Design the running surface of a robot's drive wheel, which must roll at a diameter of 64 mm and grip hard floors, thin rugs and the edges of 8 mm door bars. From the hub's inner flange, 57 mm across, the hard plastic seat has a diameter of 54 and is 18 mm wide; over its last 1.5 mm a lip rises to 56.4; and four keys, 3 mm wide and 1 mm high, run along the seat. Each wheel carries about 8 N, and 21 at worst, with a torque of up to 0.4 N m either way; hair and dust are normal, and 200,000 are needed a year.

A moulded TPE ring grips without marking the floor, and stretches enough to go on by hand. It has to pass the 56.4 mm lip. From a bore of 53.2 that is a stretch of 6%, and on the seat 1.5% remains to hold it tight. A rebate 1.5 mm deep takes the lip, so the tyre can't walk off sideways.

Friction alone might let it creep, so four keyways with 0.1 mm of play take the torque: 0.4 N m at a radius of 27.5 mm is 3.6 N on each key, about 0.2 MPa.

For door bars the tread needs edges. Thirty grooves, 2.2 mm wide and 1.5 deep, cross each half of the width. The two rows are staggered by half a pitch, so a lug is always on the floor and the mould can part between them. Between a keyway and the deepest groove, 2.4 mm of rubber remain.

The model, in build123d:

```python
"""Tyre. Two staggered rows of lugs; it is stretched over the hub's lip and onto its keys."""

import math
from build123d import *

DRAFT = 1
WHEEL_D = 64
TYRE_W = 18
HUB_D = 54
HUB_FLANGE = 1.5
HUB_LIP = 1.2
TYRE_STRETCH = 0.8
KEYS = 4
LUGS = 30
LUG_DEPTH = 1.5
CUT = Mode.SUBTRACT


def tan(degrees):
    return math.tan(math.radians(degrees))


def level(z):
    return Plane.XY.offset(z)


def drafted(sketch, height, angle=DRAFT, mode=Mode.ADD):
    """Extrudes a level sketch up or down, narrowing by the draft angle."""
    solids = []
    for face in sketch.faces():
        solid = Solid.extrude(face, (0, 0, height))
        sides = [f for f in solid.faces() if abs(f.normal_at().Z) < 0.5]
        solids.append(solid.draft(sides, Plane(face.center(), z_dir=(0, 0, height)), angle) if angle else solid)
    add(solids, mode=mode)


def pad(xs, ys, z0, z1, corner=0, angle=DRAFT, mode=Mode.ADD):
    """A rectangle at z0, drafted toward z1."""
    with BuildSketch(level(z0)) as outline:
        with Locations((sum(xs) / 2, sum(ys) / 2)):
            Rectangle(abs(xs[1] - xs[0]), abs(ys[1] - ys[0]))
        if corner:
            fillet(outline.vertices(), corner)
    drafted(outline.sketch, z1 - z0, angle, mode)


def span(width, middle=0):
    return middle - width / 2, middle + width / 2


def turned(points, mode=Mode.ADD, rounds=None, arc=360, middle=180):
    """Revolves (r, z) points about z. rounds: {index of a point: radius}."""
    with BuildSketch(Plane.XZ.rotated((0, 0, middle - arc / 2))) as section:
        outline(points, rounds)
    add(revolve(section.sketch, Axis.Z, arc, mode=Mode.PRIVATE), mode=mode)


def outline(points, rounds=None, mode=Mode.ADD):
    """A polygon in the open sketch, with some of its corners rounded."""
    face = Face(Wire.make_polygon(points))
    for index, radius in (rounds or {}).items():
        face = face.fillet_2d(radius, [face.vertices().sort_by_distance((*points[index], 0))[0]])
    add(face if face.normal_at().Z > 0 else -face, mode=mode)


def peg(d, z0, z1, angle=DRAFT, mode=Mode.ADD, tip=0):
    """A round boss of diameter d at z0, drafted toward z1, where it may end in a chamfer."""
    way, r = math.copysign(1, z1 - z0), d / 2 - abs(z1 - z0) * tan(angle)
    end = [(r + tip * tan(angle), z1 - way * tip), (r - tip, z1)] if tip else [(r, z1)]
    turned([(0, z0), (d / 2, z0), *end, (0, z1)], mode)


def wheel_keys(more, z0, z1, mode=Mode.ADD):
    with PolarLocations(HUB_D / 2, KEYS):
        pad(span(2 + 2 * more), span(3 + 2 * more), z0, z1, 0, 0, mode)


with BuildPart() as tyre:
    for row in (0, 1):
        with BuildSketch(level(row * TYRE_W / 2)):
            Circle(WHEEL_D / 2)
            with PolarLocations(WHEEL_D / 2, LUGS, start_angle=row * 180 / LUGS):
                Rectangle(2 * LUG_DEPTH, 2.2, mode=CUT)
        extrude(amount=TYRE_W / 2)
    peg(HUB_D - TYRE_STRETCH, 0, TYRE_W, 0, CUT)
    peg(HUB_D + 2 * HUB_LIP, TYRE_W, TYRE_W - HUB_FLANGE, 0, CUT)
    wheel_keys(0.1, 0, TYRE_W, CUT)

result = tyre.part
```
